- Job: closes the cell bay in the back of a walking toy for ages three and up. It may open only with a tool, and no small piece may come loose when it does.
- Datum: a 2.15 mm pilot hole in the torso for a 2.6 × 8 screw with a 4.9 mm head, 2.2 mm high. Depths count inward from the flat back.
- Bay opening: 58 wide and 45 high, centred sideways, its lower edge 5 above the datum.
- Flat back round it: 63 wide beside the opening and about 50 at its foot, from 5.4 below the datum to 55.7 above. Above the opening, the 1.3 mm skin has free room behind it up to 54.
- Door's seat in that back: 1.3 deep, with 0.15 play round the panel and its tongue. At its top, two notches in the bay's wall, 7.6 wide and 14 each side of the middle, lead to the room behind the skin. Round the pilot hole, a recess 4.8 wide and 0.5 deeper than the seat takes a washer.
- Inside: three AA cells lie across, 15 apart, their crowns 2.4 deep. The contact plates' edges are 4.8 deep, 27.6 to 28 each side of the middle.
- Load: three 23 g cells when the toy is shaken or dropped, and prying fingernails.
- 120,000 a year.

One screw makes the door need a tool, so the opposite edge has to hold itself. Two tabs, 7 mm wide, reach 2.2 mm past the panel, and so about 2 mm under the skin above the opening. The door hooks in there and swings shut on the screw.

It is moulded in ABS, as a flat panel 1.3 mm thick and flush with the back. The panel is 60 by 47.3 mm, so it laps the bay by about 1 mm all round, and a 9 mm tongue runs down to the screw.

Two low ribs stop 0.2 mm short of a 14.3 mm cell, so the cells can't jump out of line. Two deeper ribs at the sides stiffen the panel and end 0.3 mm above the contact plates, which therefore can't lift out. A collar 2.2 mm high surrounds the screw's head and shields it from fingernails. The 2.9 mm hole clears the thread, so a retaining washer behind the panel can keep the screw in the open door.

The part in CadQuery (millimetres):

```python
"""Battery door, drawn where it sits in the toy: +z is up and +y points out of the back.

The brief's datum, the screw's axis, is at x = 0, z = 118.8, and the flat back is at y = 30.
"""

import cadquery as cq

WALL = 1.3
RIB = 1.1  # thickness of the low ribs
DRAFT = 0.6
SCREW_HEAD = 4.9
CLEAR_D = 2.9
PACK_Y = 30
CELL_D = 14.3
BAY_Z = 146.5
BAY_FLOOR = 13.2
CELL_Y = BAY_FLOOR + CELL_D / 2 + 0.1
CONTACT_X = 27.6
CONTACT_HIGH = 12
DOOR_Y, DOOR_SCREW = PACK_Y - WALL, (0, 118.8)
DOOR = [(4.5, 114.8), (4.5, 122.8), (30, 122.8), (30, 170.1)]
DOOR_TAB_X, DOOR_TAB_HALF, DOOR_TAB_REACH = 14, 3.5, 2.2


def both(half):
    """The whole of a symmetric outline, from its right half."""
    return half + [(-x, z) for x, z in reversed(half)]


def pair(x, z, width, height, depth, taper=0):
    """Two mirrored rectangular blocks on the door's inner face, centred at +-x and z."""
    return (
        cq.Workplane("XZ", origin=(0, DOOR_Y, 0))
        .pushPoints([(x, z), (-x, z)])
        .rect(width, height)
        .extrude(depth, taper=taper)
    )


top = DOOR[-1][1]
door = (
    cq.Workplane("XZ", origin=(0, PACK_Y, 0))
    .polyline(both(DOOR))
    .close()
    .extrude(WALL)
)
door = door.edges("|Y and (not (<X or >X or <Z))").fillet(1)
door = door.edges("|Y and (<X or >X)").fillet(1.5)
door = door.edges("|Y and <Z").fillet(2.5)

tabs = pair(DOOR_TAB_X, top + (DOOR_TAB_REACH - 3.5) / 2, 2 * DOOR_TAB_HALF, DOOR_TAB_REACH + 3.5, 1.3)
# stiffens the door
stiffeners = pair(CONTACT_X + 0.1, BAY_Z - 1, 1.2, 38, DOOR_Y - (BAY_FLOOR + CONTACT_HIGH + 0.3), DRAFT)
# Stops 0.2 short of the cells
ribs = pair(9 + RIB / 2, BAY_Z - 1, RIB, 38, DOOR_Y - (CELL_Y + CELL_D / 2 + 0.2))

collar = (
    cq.Workplane("XZ", origin=(DOOR_SCREW[0], PACK_Y - 0.5, DOOR_SCREW[1]))
    .circle(SCREW_HEAD / 2 + 1.4)
    .circle(SCREW_HEAD / 2 + 0.3)
    .extrude(-2.7)
)
screw_hole = (
    cq.Workplane("XZ", origin=(DOOR_SCREW[0], PACK_Y + 1, DOOR_SCREW[1]))
    .circle(CLEAR_D / 2)
    .extrude(WALL + 2)
)

result = door.union(tabs).union(stiffeners).union(ribs).union(collar).cut(screw_hole)
```
